- Body of a welding robot's wrist. It bends between two forearm beams and carries the turning tool flange.
- Datum: where bend axis Y (left) crosses flange axis X (forward); Z up.
- Beams: inner faces at Y +59 and −80.
- Left: 90 mm reducer seated at Y 38, twelve M3 on 82 mm; 16 x 5 bearing behind it.
- Right: 8.5 mm cover on Y −70, on six M4 and two 4 mm dowels. In it, on the bend axis, a 6809 bearing, 58 x 7, whose outer ring the housing must hold at Y −70. Under it, spur gears of 42 and 62 mm, Y −62.5 to −69.5, on the bend axis and at X 48, Z −14. Their bearings, 16 x 5 and 26 x 16, start at Y −58. The larger gear's shaft ends in a 12.5 mm hypoid pinion, Y −40.3 to −29.5, which drives the ring gear.
- Front: flange bearing 86 x 8 from X 77, its retainer on eight M3 on 97 mm; 80 mm ring gear back to X 52. Behind it a 54 mm sleeve, pressed in from X 51 back to 46, is the track for the ring gear's seal, which keeps the grease from the cable.
- A 20 mm torch cable bows through the middle.
- Loads: 180 N at X 170; 51 N m about Y.
- Greased gears, spatter outside. 4,000 yearly.

Everything here crosses near one point, so I start with the cable. A channel 52 mm wide runs between two cheeks and opens into the flange's bore. One sand core makes both. The outside comes from a gravity die in A356, which is light at the end of the arm and sound enough for bearing seats.

The cheeks' faces lie at Y 57 and −70. With the cover on, that leaves 2 and 1.5 mm to the beams. On the bend axis each cheek is 12 mm thick between its seat and the channel: 5 mm take the small bearing, and 5 mm remain behind the shaft's end. On the right the core steps outward round the pinion's bearings to give the cable more room.

The nose is 108 mm across. Round the 86 mm bearing seat that leaves an 11 mm ring for the retainer's M3 threads. Seats are bored after casting, from 2 mm of stock on the faces.

The model, in FreeCAD:

```python
"""Wrist housing."""

import math
import FreeCAD as App
import Part
from FreeCAD import Vector

DRAFT = 1.5
STOCK = 2  # on machined faces of castings
LEAD_IN = 0.5
GRIP = 0.01  # N7 seats for the outer rings of the small bearings
PITCH = {3: 0.5, 4: 0.7, 5: 0.8, 6: 1, 8: 1.25, 10: 1.5, 12: 1.75, 32: 1.5}
SMALL_BEARING = (8, 10.6, 16, 5)  # 688: bore, split, outside, width
PINION_BEARING = (10, 15.1, 26, 8)
SMALL_SEAT = (SMALL_BEARING[2] - GRIP, SMALL_BEARING[3])
FLANGE_BEARING = (70, 77, 86, 8)  # crossed roller
CABLE_BORE = 50
TUBE_D = 54
CHEEK = [(0, 0, 53), (71, -37, 16), (71, 37, 16)]
CHEEK_Y = (-70, 57)
CHANNEL_HALF = 26
BEARING_LUGS, BEARING_LUG_R = (75, 175, 275), 26.5  # they shut the 6809's outer ring in against the gear cover's lip
NOSE_R, NOSE_X = 54, (44, 88)
BEND_D = 90
BEND_Y = 38
BEND_CIRCLE = 82
PINION_AT = (48, -14)
GEAR_Y = -58
PINION_HEAD = (-28.5, -17.7)
CLAMP_D, CLAMP_CIRCLE = 42, 34
GEAR_COVER_SCREWS = [(-40, 22), (-40, -22), (16, 45), (16, -45), (76, 42), (76, -42)]
GEAR_COVER_DOWELS = [(-46, 0), (80, 8)]
BEARING_X = 77
RING_ROOM_X = 51
SLEEVE_SEAT = 5.5
RETAINER_CIRCLE = 97
CLAMP_GAP = 0.1  # the pinion's bearings stand so far out of their seat, so that their clamp bears on them alone
FWD = Vector(1, 0, 0)
LEFT = Vector(0, 1, 0)
RIGHT = Vector(0, -1, 0)
UP = Vector(0, 0, 1)


def at(x, y, z, way=UP):
    """A place whose z points along way."""
    across = Vector(0, way.x, 0) if way.x else FWD
    return App.Placement(Vector(x, y, z), App.Rotation(across, way.cross(across), way, "ZXY"))


def spread(centre, points):
    return [centre * App.Placement(Vector(*point), App.Rotation()) for point in points]


def ring(centre, circle, count, start=None):
    """Places on a bolt circle; unless start is given, they straddle the x axis."""
    start = 180 / count if start is None else start
    turns = [App.Placement(Vector(), App.Rotation(UP, start + 360 * k / count)) for k in range(count)]
    return [centre * turn * at(circle / 2, 0, 0) for turn in turns]


def lifted(places, height):
    return [place * at(0, 0, height) for place in places]


def clock(radius, angle, x=0, z=0):
    """X and Z of a point so many degrees forward of upright."""
    return x + radius * math.sin(math.radians(angle)), z + radius * math.cos(math.radians(angle))


def oblong(u0, u1, v0, v1, r):
    """The corner circles of a rounded rectangle."""
    return [(u0 + r, v0 + r, r), (u1 - r, v0 + r, r), (u1 - r, v1 - r, r), (u0 + r, v1 - r, r)]


def spoke(angle, circles):
    """Circles (out, aside, r) along a spoke so many degrees forward of upright, as (X, Z, r)."""
    return [(*clock(aside, angle + 90, *clock(out, angle)), r) for out, aside, r in circles][::-1]


def contour(circles, inset=0, axis="Z", height=0):
    """Arcs and tangents, anticlockwise round circles (u, v, r); a negative r bends the outline inward."""

    def point(u, v):
        return Vector(u, height, v) if axis == "Y" else Vector(u, v, height)

    def on(circle, angle):
        u, v, r = circle
        return point(u + (r - inset) * math.cos(angle), v + (r - inset) * math.sin(angle))

    if len(circles) == 1:
        u, v, r = circles[0]
        return Part.Wire([Part.Circle(point(u, v), LEFT if axis == "Y" else UP, r - inset).toShape()])
    pairs = list(zip(circles, circles[1:] + circles[:1]))
    normals = [math.atan2(b[1] - a[1], b[0] - a[0]) - math.acos((a[2] - b[2]) / math.dist(a[:2], b[:2])) for a, b in pairs]
    edges = []
    for k, (a, b) in enumerate(pairs):
        start, end = normals[k - 1], normals[k]
        turn = (end - start) % math.tau - math.tau * (a[2] < 0)
        edges.append(Part.Arc(on(a, start), on(a, start + turn / 2), on(a, end)).toShape())
        edges.append(Part.LineSegment(on(a, end), on(b, end)).toShape())
    return Part.Wire(edges)


def slab(circles, axis, low, high, widest=None, rounds=(0, 0), draft=DRAFT):
    """A contour drawn from low to high along the axis, with draft from where it is widest, and its two rims rounded."""
    widest = low if widest is None else widest
    levels = [low, widest, high] if low < widest < high else [low, high]
    slope = math.tan(math.radians(draft))
    solid = Part.makeLoft([contour(circles, slope * abs(h - widest), axis, h) for h in levels], True, True)
    for pick, radius in zip((min, max), rounds):
        if radius:
            end = pick(solid.Faces, key=lambda face: face.CenterOfMass["XYZ".index(axis)])
            solid = solid.makeFillet(radius, end.Edges)
    return solid


def turned(profile, place=App.Placement()):
    """A profile of (r, z), revolved about z."""
    outline = Part.makePolygon([Vector(r, 0, z) for r, z in profile + profile[:1]])
    return Part.Face(outline).revolve(Vector(0, 0, 0), UP, 360).transformed(place.toMatrix())


def placed(tool, places):
    return [tool.transformed(place.toMatrix()) for place in places]


def facing(places, size, height=STOCK + 2):
    """A flat: a diameter or (length, width)."""
    if isinstance(size, tuple):
        length, width = size
        return placed(Part.makeBox(length, width, height, Vector(-length / 2, -width / 2, 0)), places)
    return placed(Part.makeCylinder(size / 2, height), places)


def recess(places, d, depth):
    return placed(Part.makeCylinder(d / 2, depth, Vector(0, 0, -depth)), places)


def seat(places, d, depth):
    """A finish-bored seat with a lead-in."""
    r = d / 2
    return placed(turned([(0, -depth), (r, -depth), (r, -LEAD_IN), (r + LEAD_IN, 0), (0, 0)]), places)


def drilled(places, r, depth, core, core_depth):
    """A hole finished to its depth, over a core with a drill point."""
    point = core * math.tan(math.radians(20))
    profile = [(0, -core_depth - point), (core, -core_depth), (core, -depth), (r, -depth), (r, 0), (0, 0)]
    return placed(turned(profile), places)


def reamed(places, d, depth):
    return drilled(places, d / 2, depth, d / 2 - 0.1, depth + 1)


def tapped(places, m, depth, core_depth=0):
    return drilled(places, m / 2, depth, (m - PITCH[m]) / 2, core_depth or depth + 2 * PITCH[m])


FORE_AXIS = at(0, 0, 0, FWD)
NOSE = at(NOSE_X[1], 0, 0, FWD)
GEAR_FACE, BEND_FACE = at(0, CHEEK_Y[0], 0, RIGHT), at(0, CHEEK_Y[1], 0, LEFT)
BEND_SEAT = at(0, BEND_Y, 0, LEFT)
GEAR_SEATS = spread(at(0, GEAR_Y, 0, RIGHT), [(0, 0), PINION_AT])
PINION_SEAT_DEPTH = 2 * PINION_BEARING[3] - CLAMP_GAP
CLAMP_SCREWS = ring(GEAR_SEATS[1], CLAMP_CIRCLE, 4)
WRIST_GREASE = [at(69, 0, NOSE_R - 1), at(0, GEAR_Y - 5, 50)]  # inlet at the ring gear, outlet at the spur gears


def wrist_skin():
    skin = slab(CHEEK, "Y", CHEEK_Y[0] - STOCK, CHEEK_Y[1] + STOCK, 0)
    nose = turned([(0, 50), (46, 50), (NOSE_R, 66), (NOSE_R, NOSE_X[1] + STOCK), (0, NOSE_X[1] + STOCK)], FORE_AXIS)
    nose = nose.makeFillet(10, [e for e in nose.Edges if abs(e.CenterOfMass.x - 66) < 0.01])
    skin = skin.fuse(nose).removeSplitter()
    skin = skin.cut(slab([(0, 0, 35), (*PINION_AT, 33), (58, 22, 15)], "Y", CHEEK_Y[0] - 4, GEAR_Y - STOCK, rounds=(0, 1), draft=2))  # spur gears' room
    lugs = [slab(spoke(90 - angle, oblong(BEARING_LUG_R, 46, -6, 6, 3)), "Y", CHEEK_Y[0] - STOCK, GEAR_Y, GEAR_Y) for angle in BEARING_LUGS]
    skin = skin.multiFuse(lugs).removeSplitter()
    pinion_room = slab([(0, 0, PINION_BEARING[2] / 2 - STOCK)], "Z", STOCK - PINION_SEAT_DEPTH, 3, 3, rounds=(2, 0), draft=3)
    skin = skin.cut(pinion_room.transformed(GEAR_SEATS[1].toMatrix()))
    return skin.cut(slab([(0, 0, BEND_D / 2 - STOCK)], "Y", BEND_Y + STOCK, 70, 70))


def wrist_rooms():
    """The torch cable's channel between the cheeks, and the flange's bore."""
    channel = [(-70, -70, 9), (48, -70, 9), (74, -28, -30), (74, 28, -30), (48, 70, 9), (-70, 70, 9)]
    room = slab(channel, "Y", -CHANNEL_HALF, CHANNEL_HALF, 0, rounds=(5, 5))
    relief = [(-59, -59, 9), (21, -59, 9), (46, 0, -16), (34, 30, 9), (34, 59, 9), (-59, 59, 9)]  # round the hypoid pinion's bearings
    room = room.fuse(slab(relief, "Y", GEAR_Y + 12, 0, 0, rounds=(6, 0)))
    bore = turned([(0, 30), (23, 30), (23, RING_ROOM_X + STOCK), (39, RING_ROOM_X + STOCK), (39, 100), (0, 100)], FORE_AXIS)
    return room.fuse(bore).removeSplitter()


WRIST_CUTS = [
    facing(spread(BEND_FACE, [(17, 0)]), (146, 112)),  # reducer cheek
    seat([BEND_FACE], BEND_D, CHEEK_Y[1] - BEND_Y),  # J5 reducer seat
    tapped(ring(BEND_SEAT, BEND_CIRCLE, 12), 3, 7.5),  # J5 reducer screws
    seat([BEND_SEAT], *SMALL_SEAT),  # J5 input bearing
    recess([BEND_SEAT], 13, 7),  # shaft end
    facing(spread(GEAR_FACE, [(17, 0)]), (146, 112)),  # gear cheek
    facing(GEAR_SEATS, CLAMP_D + 3),  # gear room's floor
    seat(GEAR_SEATS[:1], *SMALL_SEAT),  # input bearing
    recess(GEAR_SEATS[:1], 13, 7),  # shaft end
    seat(GEAR_SEATS[1:], PINION_BEARING[2], PINION_SEAT_DEPTH),  # pinion bearings
    recess(GEAR_SEATS[1:], 21, PINION_SEAT_DEPTH + 0.6),  # inner ring's relief
    recess(GEAR_SEATS[1:], 14, 0.7 - PINION_HEAD[0]),  # hypoid pinion passage
    tapped(CLAMP_SCREWS, 3, 7.5),  # bearing clamp screws
    tapped(spread(GEAR_FACE, GEAR_COVER_SCREWS), 4, 10),  # gear cover screws
    reamed(spread(GEAR_FACE, GEAR_COVER_DOWELS), 4, 6),  # gear cover dowels
    facing([NOSE], 2 * NOSE_R + 4, 70),  # nose
    seat([NOSE], FLANGE_BEARING[2], NOSE_X[1] - BEARING_X),  # flange bearing
    recess([NOSE], 82, NOSE_X[1] - RING_ROOM_X),  # ring gear room
    seat(lifted([FORE_AXIS], RING_ROOM_X), TUBE_D, SLEEVE_SEAT),  # seal sleeve
    recess(lifted([FORE_AXIS], RING_ROOM_X - SLEEVE_SEAT), CABLE_BORE, 8),  # cable bore
    tapped(ring(NOSE, RETAINER_CIRCLE, 8), 3, 8),  # retainer screws
    reamed(ring(NOSE, RETAINER_CIRCLE, 1, 0), 4, 6),  # J6 zero pin
    facing(WRIST_GREASE, 12),  # grease plugs
    tapped(WRIST_GREASE, 6, 9, 17),  # grease holes
]

wrist = wrist_skin().cut(wrist_rooms())
for tools in WRIST_CUTS:
    wrist = wrist.cut(tools)

result = wrist.removeSplitter()
Part.show(result)
```
